The long upper part of an isolator leg links the motor housing to the length adjuster, and houses a small tuned damper. Heights run from the housing's top face.

- Housing: a Ø18 socket, 15.2 mm deep, in a Ø22 top face; bonded.
- Upper end at 144 mm: a bonded plug with a Ø11.9 spigot, 12 mm long, and a 13 mm hexagonal head that rests on the end face. An M8 screw passes down through it.
- Damper: a Ø11 mass with a rubber washer at each end, Ø13.8 when free, which must be squeezed to Ø13. It enters from below and fills the length from −15 to +72 mm. The upper washer needs a stop there, and the mass needs 1 mm of free space all round.
- Loads: 1.9 kN push in the hardest knock, 390 N pull.
- Dry, indoors. Quantity: 12 a year.

Both bores and the spigot must share an axis, so the piece is turned from 6061 tube.

The spigot is Ø17.9 and 15 mm long, with 0.1 mm of play for the bond. Its 799 mm² above the chamfer carry the 390 N pull at 0.49 MPa. In a push the Ø22 shoulder bears on the housing as well.

From below, a Ø13 bore runs 87 mm deep, up to +72 mm. It squeezes the washers and leaves the mass its 1 mm. Above that the bore is Ø12, and the step between the two stops the upper washer. The same Ø12 takes the plug and clears the M8 screw.

Outside, the tube tapers from Ø22, flush with the housing, to Ø15.5, which just covers the 15 mm corners of the plug's hexagon. Clear of the chamfers, the thinnest wall is 1.75 mm, at the top: 76 mm² of metal, or 25 MPa at 1.9 kN.

The part in CadQuery (millimetres):

```python
"""Tube."""

import cadquery as cq

EDGE = 0.4  # chamfer on turned edges
GLUE = 0.1  # play of a bonded seat
DAMPER_L = 80
DAMPER_NECK_L = 1.5
DAMPER_WASHER_T = 2
DAMPER_BORE, DAMPER_BORE_L = 13, DAMPER_L + 2 * (DAMPER_NECK_L + DAMPER_WASHER_T)
TUBE_FOOT_D, TUBE_TOP_D = 22, 15.5
TUBE_BORE = 12
TUBE_SEAT_D = 18
TUBE_SPIGOT_L = 15
Z_TUBE = 167
Z_TUBE_TOP = 311

spigot = TUBE_SEAT_D - GLUE
tube = (
    cq.Workplane("XZ")
    .polyline([
        (0, 0),
        (TUBE_FOOT_D / 2, 0),
        (TUBE_TOP_D / 2, Z_TUBE_TOP - Z_TUBE),
        (0, Z_TUBE_TOP - Z_TUBE),
    ])
    .close()
    .revolve(360, (0, 0), (0, 1))
)
tube = tube.union(
    cq.Workplane("XY", origin=(0, 0, -TUBE_SPIGOT_L))
    .circle(spigot / 2)
    .extrude(TUBE_SPIGOT_L)
    .faces("<Z")
    .edges()
    .chamfer(2 * EDGE)
)
bore = (
    cq.Workplane("XY", origin=(0, 0, -TUBE_SPIGOT_L))
    .circle(TUBE_BORE / 2)
    .extrude(TUBE_SPIGOT_L + Z_TUBE_TOP - Z_TUBE)
)
damper_bore = (
    cq.Workplane("XY", origin=(0, 0, -TUBE_SPIGOT_L))
    .circle(DAMPER_BORE / 2)
    .extrude(DAMPER_BORE_L)
)
tube = (
    tube.cut(bore)
    .cut(damper_bore)
    .faces("<Z")
    .edges(cq.selectors.RadiusNthSelector(0))
    .chamfer(EDGE)
)

result = tube
```
